This is the upper cover of the robot's front cross member, and the place where the folded camera mast comes to rest. Datum: the hip axis in the middle plane, with x forward and z up.

- **Legs:** inner faces 86 mm apart; wires pass through 22 mm openings round the hip axis.
- **Cross member:** 6 mm thick, 15 mm high, centred at x = -4, with upright 3.4 mm holes at y = ±14.5. It runs on into both legs. Corner brackets, 3 mm thick and 12 mm high, lie on its front face from y = ±19.5 outward; their screw heads reach x = 4.2.
- **Lid:** closes the underside, meeting you at z = -9.5.
- **Mast:** 15.4 mm wide. It hinges at x = -93, z = 22. When level, its underside is at z = 11.8.
- **Limit switch:** 5.3 × 18.5 mm, on the member's front face; the mast must reach its plunger.
- **Lamp board:** 25 × 8 × 0.8 mm, upright at x = 15.4 across the lid joint, from y = -10.5 to 14.5, with 5 mm LEDs at y = ±6.

If a switch fails, the mast presses with up to 30 N. Thirty a year; dusty.

Switch, lamps, wires and mast all meet in one small shell, so I print it in PA12 powder, crown up, with 2 mm walls.

It is 85 mm wide, 0.5 mm short of each leg. Its ends are notched so that it drops over the cross member from above. Inner posts sit on the member, and M3 inserts at y = ±14.5 take screws that come up through it. The member backs only the part of the crown right above it.

The crown has a cradle with a 16.5 mm floor and sloping sides that guide the 15.4 mm mast in. The floor lies at z = 9.7, 2.1 mm below the level mast, so the switch stops the mast before the plastic does. A 5.9 × 19.1 mm window lets the plunger through. If the switch fails, the mast dips about its hinge and lands first on the strip ahead of this window, at x = 9.4, where the member does not back it. The strip is 4.8 mm wide and 2.2 mm thick. As a plain beam over 19.1 mm with 30 N at its middle it sees 37 MPa, below the 48 MPa or so that printed PA12 bears, and the front wall under it helps.

The lamp board's pocket and its two windows are split at the lid joint. The board is laid in the lid, and the housing closes over it, so the board needs no screws.

The model, in build123d:

```python
"""Front housing."""

import math
from build123d import *

WALL, PLAY, LONG_PLAY = 2, 0.2, 0.5  # printed walls, their clearance, and that of pieces that span the frame
CLEAR = {2: 2.4, 2.5: 2.9, 3: 3.4, 4: 4.5, 5: 5.3}
HEAD_ROOM = {2.5: 5.2, 3: 6.2}
ANGLE_T = 3
ANGLE_OUT = 2
BAR_T, BAR_H, BAR_L = 6, 15, 106
BAR_FACE = ANGLE_OUT - ANGLE_T
BAR_OUT = BAR_FACE - BAR_T / 2
HOUSING_SCREW_Y = 14.5
LEG_IN_Y = 43
PASSAGE_D = 22
FRONT_OUTLINE, FRONT_SEAM = ((0, 0, 13.5), (-4, -12, 4), (16, -13, 3), (16, -7, 3)), -9.5
HOUSING_Y, HOUSING_SEAT = LEG_IN_Y - LONG_PLAY, -9.5
FRONT_LAMP_OUT = 15.4
PIVOT_UP = 22
LAMP_PITCH = 12
LED_W = 5
LED_H = 0.8
LAMP_L = 25
LAMP_W = 8
LAMP_T = 0.8
LAMP_END = 10.5
LAMP_PAD_X = -12
CARRIER_X = 20.4
SWITCH_L = 18.5
SWITCH_T = 5.3
LEVEL_UP = PIVOT_UP - CARRIER_X / 2
CRADLE_UP, CRADLE_W, CRADLE_RAMP = LEVEL_UP - 2.1, 16.5, 8  # floor
BOTTOM = (Align.CENTER, Align.CENTER, Align.MIN)
TOP = (Align.CENTER, Align.CENTER, Align.MAX)


def polar(d, angle):
    """The point at that angle on a circle of diameter d."""
    return d / 2 * math.cos(math.radians(angle)), d / 2 * math.sin(math.radians(angle))


def at_y(y):
    """The plane at that y, with the robot's x and z as its own x and y; it faces -y."""
    return Plane.XZ.offset(-y)


def wrap(circles, plane=Plane.XY, grow=0):
    """The outline of a band drawn round circles (u, v, radius), listed anticlockwise."""
    rounds = [(u, v, r + grow) for u, v, r in circles]
    pairs = list(zip(rounds, rounds[1:] + rounds[:1]))
    normals = [math.degrees(math.atan2(b[1] - a[1], b[0] - a[0]) - math.acos((a[2] - b[2]) / math.dist(a[:2], b[:2]))) for a, b in pairs]
    with BuildSketch(plane) as outline:
        with BuildLine():
            for k, (a, b) in enumerate(pairs):
                sweep = (normals[k] - normals[k - 1]) % 360
                ThreePointArc(*[Vector(a[:2]) + Vector(polar(2 * a[2], normals[k - 1] + sweep * part)) for part in (0, 0.5, 1)])
                Line(*[Vector(c[:2]) + Vector(polar(2 * c[2], normals[k])) for c in (a, b)])
        make_face()
    return outline.sketch


def spans(x, y, z):
    """Centre and sizes of the box between three pairs of limits."""
    return tuple(sum(p) / 2 for p in (x, y, z)), [abs(p[1] - p[0]) for p in (x, y, z)]


def block(x, y, z):
    centre, size = spans(x, y, z)
    return Solid.make_box(*size, Plane(Vector(centre) - Vector(size) / 2))


LID_POSTS_Y = (-HOUSING_SCREW_Y, 0, HOUSING_SCREW_Y)


def housing_body(outline):
    """The hollow housing between two hips, with the mast's cradle and the posts that clamp the cross member."""
    with BuildPart() as body:
        skin = extrude(wrap(outline, Plane.XZ), HOUSING_Y, both=True)
        extrude(wrap(outline, Plane.XZ, -WALL), HOUSING_Y - WALL, both=True, mode=Mode.SUBTRACT)
        with BuildPart():
            with Locations(*[(BAR_OUT, side * HOUSING_SCREW_Y) for side in (-1, 1)]):
                Box(BAR_T + 3, 9, 4 * BAR_H)
            with Locations((BAR_OUT, 0, -BAR_H / 2)):
                Box(BAR_T + 3, 9, BAR_H, align=TOP)
            add(block((-20, 20), (-HOUSING_SCREW_Y, HOUSING_SCREW_Y), (BAR_H / 2, 20)))
            add(skin, mode=Mode.INTERSECT)
            Box(40, BAR_L, BAR_H - 3, mode=Mode.SUBTRACT)
            with Locations((BAR_OUT, 0)):
                Box(BAR_T + 2 * PLAY, BAR_L, BAR_H, mode=Mode.SUBTRACT)
        with BuildSketch(at_y(HOUSING_Y)):  # passages into the legs
            Circle(PASSAGE_D / 2)
        extrude(amount=WALL, mode=Mode.SUBTRACT)
        with BuildSketch(at_y(-HOUSING_Y)):
            Circle(PASSAGE_D / 2)
        extrude(amount=-WALL, mode=Mode.SUBTRACT)
        with BuildSketch(Plane.YZ):
            half = CRADLE_W / 2
            Polygon((-half, CRADLE_UP), (half, CRADLE_UP), (half + CRADLE_RAMP, CRADLE_UP + 6), (-half - CRADLE_RAMP, CRADLE_UP + 6), align=None)
        extrude(amount=20, both=True, mode=Mode.SUBTRACT)
        with Locations((BAR_FACE + SWITCH_T / 2, 0)):  # window for the limit switch
            Box(SWITCH_T + 0.6, SWITCH_L + 0.6, 20, align=BOTTOM, mode=Mode.SUBTRACT)
        with Locations(*[(BAR_OUT, side * HOUSING_SCREW_Y, BAR_H / 2) for side in (-1, 1)]):  # for the inserts
            Cylinder(4 / 2, 3.5, align=BOTTOM, mode=Mode.SUBTRACT)
        with Locations(*[(BAR_OUT, y, HOUSING_SEAT) for y in LID_POSTS_Y]):
            Cylinder(CLEAR[3] / 2, 10, align=BOTTOM, mode=Mode.SUBTRACT)
            Cylinder(HEAD_ROOM[3] / 2, 15, align=TOP, mode=Mode.SUBTRACT)
    return body.part


def front_body():
    shell = housing_body(FRONT_OUTLINE)
    back, first, last = FRONT_LAMP_OUT, -LAMP_END, LAMP_L - LAMP_END
    with BuildPart() as body:
        add(shell)
        with BuildPart():  # pocket for the lamp board
            add(block((back - 1.6, back + 3), (first - 2, last + 2), (FRONT_SEAM - 6, FRONT_SEAM + 6)))
            extrude(wrap(FRONT_OUTLINE, Plane.XZ, -WALL / 2), HOUSING_Y, both=True, mode=Mode.INTERSECT)
        low, top = FRONT_SEAM - LAMP_W / 2, FRONT_SEAM + LAMP_W / 2
        add(block((back - PLAY, back + LAMP_T + PLAY), (first - PLAY, last + PLAY), (low, top + 2 * PLAY)), mode=Mode.SUBTRACT)
        add(block((back, back + LAMP_T + LED_H + PLAY), (first + 1, last - 1), (low + 1, top - 1)), mode=Mode.SUBTRACT)
        add(block((back - 2, back), (-LAMP_PAD_X - 2, last - 0.5), (low + 1.5, top - 1.5)), mode=Mode.SUBTRACT)
        with BuildSketch(Plane.YZ.offset(back)):
            with Locations(*[(side * LAMP_PITCH / 2, FRONT_SEAM) for side in (-1, 1)]):
                Rectangle(LED_W + 1, LED_W + 1)
        extrude(amount=5, mode=Mode.SUBTRACT)
    return body.part


def lid_posts(grow=0):
    """The room that the lid's posts take: the middle one for its own screw, the others for the housing's."""
    with BuildPart() as posts:
        with Locations(*[(BAR_OUT, y) for y in LID_POSTS_Y]):
            Box(BAR_T + 3 + 2 * grow, 9 + 2 * grow, 2 * BAR_H, align=TOP)
    return posts.part


body = front_body()
seam = FRONT_SEAM

with BuildPart() as half:
    add(body)
    split(bisect_by=Plane.XY.offset(seam), keep=Keep.TOP)
    for side in (-1, 1):
        add(block((BAR_OUT - BAR_T / 2 - 0.4, PASSAGE_D / 2 - 1), (side * (HOUSING_Y - WALL), side * HOUSING_Y), (seam, 0)), mode=Mode.SUBTRACT)
    add(block((-9, 1), (-20, 20), (seam, 0)) & lid_posts(PLAY), mode=Mode.SUBTRACT)

result = half.part
```
